This piece hides the pivot screw on the right arm of a webcam's yoke, and carries a mark level with the lens axis to read the tilt by.

Datum: the tilt axis where it meets the arm's flat outer seat; y up, z outward. The arm is 12.5 mm wide, with a round top about the axis. Its seat ends 15.9 mm below the axis, where the yoke's leg begins. The leg's face is crowned across its width: 1.5 mm proud of the seat in the middle, 0.9 mm at the edges. The cover should carry that surface on.

In the seat are a recess round the axis, 9.7 mm across and 1.0 deep, holding a screw head 7 mm across and 0.8 high, and a hole 2.0 mm across and 1.6 deep, 11 mm below the axis. The lens axis is 3 mm above the tilt axis.

It carries no load but a finger's touch. Service must be able to take it off. Painted metal lies all round it. 100,000 a year.

A cover that only hides a screw can be thin ABS, injection moulded and painted to match the arm. Adhesive film holds it and peels for service.

Its outline follows the arm: 12.5 mm wide, round at the top, and ending 15.8 mm below the axis, which leaves a 0.1 mm seam at the leg. The outside is a cylinder of about 33 mm radius, 1.5 mm thick in the middle and 0.9 at the edges, so the leg's crown runs on.

Two features locate it. A ring 9.6 mm across and 0.8 deep centres the top in the recess; its 7.7 mm bore clears the screw head. A 1.8 mm peg stops the cover turning. The peg is 1.1 mm long in a 1.6 mm hole, which leaves 0.5 mm for the mark of a gate on its tip, out of sight.

The tilt mark is a groove 0.7 mm wide, 3 mm above the axis, running from near the middle to the rear edge.

CAD program (CadQuery, mm):

```python
"""Right cover. Hides the pivot screw; z points outward from the arm's seat. It ends in a fine seam at the knee"""

import math
import cadquery as cq

PLAY = 0.2
PEG_D = 2
FOOT_H = 3.2
BASE_D = 61
BASE_H = 6
BLOCK_W = 13
BLOCK_GAP = 0.3
LEG_ANGLE, KNEE_R = 27, 7.5
ARM_W, ARM_X, ARM_T, COVER_T, CROWN = 12.5, 25.3, 2.4, 0.9, 0.6
COVER_PEG_Y, COVER_PEG_L, RECESS_D, RECESS_H = -11, 1.1, 9.7, 1
LENS_HEIGHT = 35.4
PIVOT_DROP = 3
BASE_TOP = FOOT_H + BASE_H
BLOCK_Z = BASE_TOP + BLOCK_GAP
LENS_Z = BASE_TOP + LENS_HEIGHT
PIVOT_Z = LENS_Z - PIVOT_DROP
SEAT_X = ARM_X + ARM_T
CROWN_X = SEAT_X + COVER_T + CROWN
CROWN_R = (ARM_W / 2) ** 2 / (2 * CROWN) + CROWN / 2
KNEE_Z = BLOCK_Z + (CROWN_X - BLOCK_W / 2) * math.tan(math.radians(LEG_ANGLE)) + KNEE_R * math.tan(math.radians(45 - LEG_ANGLE / 2))


def arm_outline(bottom):
    """An arm from the side, about its pivot."""
    return (
        cq.Workplane("XY")
        .moveTo(ARM_W / 2, 0)
        .threePointArc((0, ARM_W / 2), (-ARM_W / 2, 0))
        .lineTo(-ARM_W / 2, bottom - PIVOT_Z)
        .lineTo(ARM_W / 2, bottom - PIVOT_Z)
        .close()
    )


crown = (
    cq.Workplane("XZ", origin=(0, 0, COVER_T + CROWN - CROWN_R))
    .circle(CROWN_R)
    .extrude(BASE_D / 2, both=True)
)
cover = arm_outline(KNEE_Z + 0.1).extrude(COVER_T + CROWN + 1).intersect(crown)

# index groove, level with the lens axis
groove = (
    cq.Workplane("XY", origin=(ARM_W / 2, PIVOT_DROP, COVER_T))
    .slot2D(ARM_W - 1, 0.7)
    .extrude(CROWN)
)
cover = cover.cut(groove)

peg = (
    cq.Workplane("XY", origin=(0, COVER_PEG_Y, 0))
    .circle((PEG_D - PLAY) / 2)
    .extrude(-COVER_PEG_L)
)
cover = cover.union(peg)

# a ring in the screw's recess centres the top end
ring = (
    cq.Workplane("XY")
    .circle((RECESS_D - PLAY / 2) / 2)
    .circle(RECESS_D / 2 - 1)
    .extrude(PLAY - RECESS_H)
)
cover = cover.union(ring)

result = cover
```
